Please design the plate that closes each end of our plate flipper's base and carries the lowered table. Datum: floor z = 0, machine's centreline y = 0.

It stands against a cross member that spans y = ±560, z = 140 to 220, its long edges rounded by 19 mm. Three arms come down on it at z = 580. Their 16 mm thick plates land at y = -659, -624, -42, -8 and 656. Together they bring up to 50 kN; assume that one plate may take half.

A cylinder's fork and eye, 88 mm round about z = 308, stick out 12 mm past the frame between y = 15 and 185. The fork also butts against your plate from z = 214 up to 252. A scanner at y = -600, its window at z = 302 to 344, must see out between y = -675 and -440.

Indoors, with grit. We need 80 a year.

The plate has to reach from the cross member up to the arms, and out to y = 664 on one side and -667 on the other. One flat piece of 12.7 mm S355, laser-cut and welded to the frame, does that without tooling.

Its top edge lies at z = 580 and is 1,350 mm long, so all five arm plates land on it. The outermost one overlaps a rounded corner and keeps 11.7 mm of bearing: 25 kN on 11.7 × 12.7 mm is about 170 MPa, well under yield.

The lower edge is at z = 165, which leaves 36 mm of lap on the cross member's flat face. A 240 × 220 mm window with 45 mm corners clears fork and eye, and starts at z = 245, which leaves the fork about 31 mm of seam. On the scanner's side the wing's lower edge stays at z = 385 or more out from y = -440, above the window. Staggered 13 mm holes fill the upper part.

The part in CadQuery (millimetres):

```python
"""End plate, drawn lying down: x is the machine's y, y is the height above the floor, and the thickness runs outward from the cross member.

The lowered table's arms lie on its top edge; the wing on the scanner's side is cut away for the scanner's beam.
"""

import cadquery as cq

T13 = 12.7
HINGE_Z = 835
FRAME_LOW = 140
END_HALF = 675
END_WINDOW = (110, 355, 240, 220, 45)  # centre y and z, width, height, radius: room for the cylinder's eye
END_HOLE, END_PITCH = 13, (100, 50)
ARM_LOW = -255


top, low = HINGE_Z + ARM_LOW, FRAME_LOW + 25
y, z, width, height, radius = END_WINDOW
grid = [(END_PITCH[0] * (k + row % 2 / 2), top - 25 - END_PITCH[1] * row) for row in range(3) for k in range(-6, 7 - row % 2)]

plate = (
    cq.Workplane("XY")
    .polyline([(-END_HALF, top), (-END_HALF, 470), (-620, 405), (-440, 385), (-370, 320), (-370, low), (540, low), (540, 390), (END_HALF, 495), (END_HALF, top)])
    .close()
    .extrude(T13)
    .edges("|Z")
    .fillet(12)
)
window = cq.Workplane("XY").center(y, z).rect(width, height).extrude(T13).edges("|Z").fillet(radius)
holes = (
    cq.Workplane("XY")
    .pushPoints([(u, v) for u, v in grid if v > z + height / 2 + 20 or abs(u - y) > width / 2 + 20 and abs(u) < END_HALF - 100])
    .circle(END_HOLE / 2)
    .extrude(T13)
)

result = plate.cut(window).cut(holes)
```
